- Middle of a removable drone battery's case; 200,000 a year, handled by beginners.
- Datum: the pack's contact face at the front, z toward the rear; mm.
- Cell: 18 × 6 × 23 soft pouch starting at z 3.6. It may be 0.5 longer, and swell by a tenth in thickness at its middle.
- End caps are permanently joined at z 1.8 and z 28.2.
- The drone's bay is 21.3 × 9.3 at its mouth (z 26.5) and narrows by 0.5° a side toward the front.
- Its floor, about 0.13 below the pack, has a springy tongue with an eye 4.6 wide, from z 22.2 to 24.2. Behind the mouth the tongue drops by 1.1 on a 25° ramp, on which a catch up to 1 high can ride in and press the tongue down. The pack must lock in the eye against 1.6 N from the contacts.
- A pack inserted upside down must be stopped by the bay's plain roof.

A soft pouch needs a closed, hard case that users cannot open, so the sleeve is ABS, which welds ultrasonically to caps of the same plastic.

Outside it is 21 × 9 mm at its widest, at z 24.2, and narrows by 0.5° toward both ends. The mould parts there, and the front taper follows the bay. The wall is about 1.1 mm. Inside, the height at the cell's middle is 6.6 mm, enough for a 6 mm cell swollen by a tenth. The inside widens all the way to the rear, so one core draws out.

The catch underneath is 4 mm wide, 1.6 mm long and 1 mm high, with its rear face at the eye's edge. Both ends are square: the rear one locks, and the front one butts against the bay's roof if the pack is upside down. The right way up, the front end rides in on the tongue's ramp, with its lower edge chamfered by 0.2 mm.

Each end carries a ridge 0.4 mm wide and 0.3 mm high, which melts first and makes the weld.

The part in build123d (millimetres):

```python
"""Pack sleeve."""

import math
from functools import cache
from build123d import *

FINE_DRAFT = 0.5
PACK_W, PACK_H, PACK_R, PACK_L, PACK_CAP_L = 21, 9, 3.7, 30, 1.8
SEAM = 0.15
PACK_WALL = 1.1
DIRECTOR = (0.4, 0.3)
CATCH_AT, CATCH_W, CATCH_L, CATCH_H = 24.2, 4, 1.6, 1


def tan(degrees):
    return math.tan(math.radians(degrees))


def pack_body(z0, z1, depth=0):
    """A length of the pack's outside, which is widest at the catch; or of the surface so deep under it."""
    levels = [z0, CATCH_AT, z1] if z0 < CATCH_AT < z1 else [z0, z1]
    with BuildPart() as part:
        for z in levels:
            less = depth + abs(z - CATCH_AT) * tan(FINE_DRAFT)
            with BuildSketch(Plane.XY.offset(z)):
                RectangleRounded(PACK_W - 2 * less, PACK_H - 2 * less, PACK_R - less)
        loft(ruled=True)
    return part.part


def pack_room(z0, z1, depth=PACK_WALL):
    """The inside of the pack, which widens all the way to the rear"""
    with BuildPart() as room:
        with BuildSketch(Plane.XY.offset(z1)):
            less = depth + (CATCH_AT - z1) * tan(FINE_DRAFT)
            RectangleRounded(PACK_W - 2 * less, PACK_H - 2 * less, PACK_R - less)
        extrude(amount=z0 - z1, taper=FINE_DRAFT)
    return room.part


def director(seam, way):
    """The ridge on an end of the sleeve that melts into the cap as it is welded, drawn as it is moulded"""
    width, height = DIRECTOR
    with BuildPart() as ridge:
        for side, mode in ((-1, Mode.ADD), (1, Mode.SUBTRACT)):
            for z, half in ((seam, width / 2), (seam + way * height, 0.03)):
                less = (PACK_WALL + SEAM) / 2 + (CATCH_AT - seam) * tan(FINE_DRAFT) + side * half
                with BuildSketch(Plane.XY.offset(z)):
                    RectangleRounded(PACK_W - 2 * less, PACK_H - 2 * less, PACK_R - less)
            loft(mode=mode)
    return ridge.part


@cache
def make_pack_sleeve():
    front, rear = PACK_CAP_L, PACK_L - PACK_CAP_L
    with BuildPart() as sleeve:
        add(pack_body(front, rear))
        chamfer(sleeve.edges().group_by(Axis.Z)[0] + sleeve.edges().group_by(Axis.Z)[-1], SEAM)
        with Locations((0, PACK_H / 2 - 0.1, CATCH_AT)):  # catch on the underside, square at both ends: it stops a pack that is upside down
            Box(CATCH_W, CATCH_H + 0.1, CATCH_L, align=(Align.CENTER, Align.MIN, Align.MAX))
        chamfer(sleeve.edges().filter_by(Axis.X).group_by(Axis.Y)[-1].sort_by(Axis.Z)[0], 0.2)
        add(pack_room(0, PACK_L), mode=Mode.SUBTRACT)
        add([director(front, -1), director(rear, 1)])
    return sleeve.part


result = make_pack_sleeve()
```
